This is the core of the front scrubbing brush of a robotic pool cleaner, which turns at 120 rpm both ways under water. Two soft half sleeves with a 50 mm bore are closed round it, and a plug enters 20 mm into each end, with flanges that stand 268 mm apart; the plug at one end drives. If the brush jams, 3.5 N m must pass from that plug to the sleeves without slip, and the owner must still be able to take the sleeves off by hand. The yearly volume is 30,000, in chlorinated or salt water.

Torque has to pass in from a plug and out to a soft sleeve, with no glue, since the sleeve must come off. A plain tube would need cross pins or drilled holes. An extruded profile can carry keys along its whole length for nothing more than a shaped die, and then only needs sawing to 268 mm.

The tube is 50 mm across with a 2.5 mm wall. At four places the wall dips inward by 1.8 mm. Outside, that makes keyways for ribs in the sleeves; inside, the same dips are keys for the plugs. The wall keeps its thickness there, which suits extrusion.

A jam puts 3.5 N m ÷ 21.6 mm ÷ 4, about 40 N, on each inner key, and the shear in the wall is about 0.4 MPa. PVC carries that easily, does not corrode and extrudes well.

The model, in build123d:

```python
"""Front brush tube."""

import math
from build123d import *

TUBE_D, TUBE_WALL, KEY_DEPTH = 50, 2.5, 1.8
FRONT_BRUSH = 134


def polar(radius, degrees, about=(0, 0)):
    return about[0] + radius * math.cos(math.radians(degrees)), about[1] + radius * math.sin(math.radians(degrees))


def tube_section(radius, width):
    """A circle with four keyways: the brush tube's outside or inside, and what fits there."""
    points = []
    for a in range(0, 360, 90):
        top, bottom = math.degrees((width / 2 + 0.8) / radius), math.degrees(width / 2 / radius)
        points += [polar(radius - KEY_DEPTH, a - bottom), polar(radius - KEY_DEPTH, a + bottom), *(polar(radius, a + top + (90 - 2 * top) * k / 12) for k in range(13))]
    return points


TUBE_OUTSIDE, TUBE_INSIDE = tube_section(TUBE_D / 2, 3.5), tube_section(TUBE_D / 2 - TUBE_WALL, 6.5)
half = FRONT_BRUSH

with BuildPart() as tube:
    with BuildSketch(Plane.XY.offset(-half)):
        Polygon(*TUBE_OUTSIDE, align=None)
        Polygon(*TUBE_INSIDE, align=None, mode=Mode.SUBTRACT)
    extrude(amount=2 * half)

result = tube.part
```
